A small motorised slide moves by an M4 screw with 0.7 mm lead. This is its nut, fixed to the slide's base. It pushes 30 N, at times 60 N, and must run smoothly at steps under a micrometre.

The base has a pocket 23.1 x 10.1 mm, 2 mm deep, with 2.2 mm corners, and M2 threads at 8.5 mm either side of the middle. The screw's axis runs lengthwise, 9 mm above the pocket's floor. The carriage passes over in a channel 11 mm wide, whose roof is 14 mm above that floor. Toward the motor the channel ends in a wall with 2.2 mm corners, which stops the nut's body 2 mm past the travel. Beyond that wall the carriage runs only 2.5 mm above the pocket's floor, but for a slot 6.6 mm wide over the screws.

On the side away from the motor a compression spring, 9 mm outside and 7.6 mm inside, presses on the nut and must stay off the thread. No grease may drip. 480 a year.

Acetal slides on steel with little friction and no grease, so I mill the nut from it in one piece.

Its foot, 23 x 10 x 2.2 mm, fills the pocket, so thrust goes into the pocket's end and not into the screws. The two M2 screws only keep it down. 60 N at 9 mm height tips it with 540 N mm, and 20 mm from the far end one screw holds that with 27 N.

The body is 10 mm square and 13 mm high, 1 mm below the channel's roof. The spring's side is left square, so that the seat keeps its full width, with a spigot 7 mm across and 1.5 mm long that centres the spring. The body's top lies only 4 mm above the axis, so the spring overhangs it there by 0.5 mm; the sides and the bottom carry it. The thread runs through both, 11.5 mm or 16 turns, which spreads the load and the wear.

The part in FreeCAD (millimetres):

```python
"""Drive nut. z = 0 is the underside of the slide's base, 4 mm below the pocket's floor; x runs toward the motor."""

import FreeCAD as App
import Part
from FreeCAD import Vector

AXIS_Z = 13
NUT, NUT_FOOT, NUT_Z, NUT_FOOT_T, NUT_SCREW = 10, 23, 4, 2.2, 8.5
SPRING_GUIDE = 7
NUT_SPIGOT = 1.5
SCREW_D = 4
UP = Vector(0, 0, 1)
LEFT = Vector(-1, 0, 0)
RIGHT = Vector(1, 0, 0)
CLEAR = {2: 2.4, 3: 3.4, 4: 4.5, 5: 5.5, 6: 6.6}


def block(xs, ys, zs, radius=0):
    """A block between limits, its upright edges rounded."""
    (x0, x1), (y0, y1), (z0, z1) = sorted(xs), sorted(ys), sorted(zs)
    solid = Part.makeBox(x1 - x0, y1 - y0, z1 - z0, Vector(x0, y0, z0))
    if radius:
        upright = [e for e in solid.Edges if abs(e.tangentAt(e.FirstParameter).z) > 0.99]
        solid = solid.makeFillet(radius, upright)
    return solid


def span(size, middle=0):
    return middle - size / 2, middle + size / 2


def drill(points, way, d, depth):
    """Holes into a face that looks along way."""
    return [Part.makeCylinder(d / 2, depth, p, way * -1) for p in points]


def boss(point, way, d, height):
    return Part.makeCylinder(d / 2, height, point, way)


nut = block(span(NUT_FOOT), span(NUT), (NUT_Z, NUT_Z + NUT_FOOT_T), 2.2)
nut = nut.multiFuse([
    block(span(NUT), span(NUT), (NUT_Z, AXIS_Z + 4), 2.2),
    block((-NUT / 2, 0), span(NUT), (NUT_Z, AXIS_Z + 4)),  # square seat for the spring
    boss(Vector(-NUT / 2, 0, AXIS_Z), LEFT, SPRING_GUIDE, NUT_SPIGOT),
]).removeSplitter()

holes = drill([Vector(NUT / 2, 0, AXIS_Z)], RIGHT, SCREW_D, NUT + NUT_SPIGOT)
holes += drill([Vector(x, 0, NUT_Z + NUT_FOOT_T) for x in span(2 * NUT_SCREW)], UP, CLEAR[2], NUT_FOOT_T)

result = nut.cut(holes).removeSplitter()
Part.show(result)
```
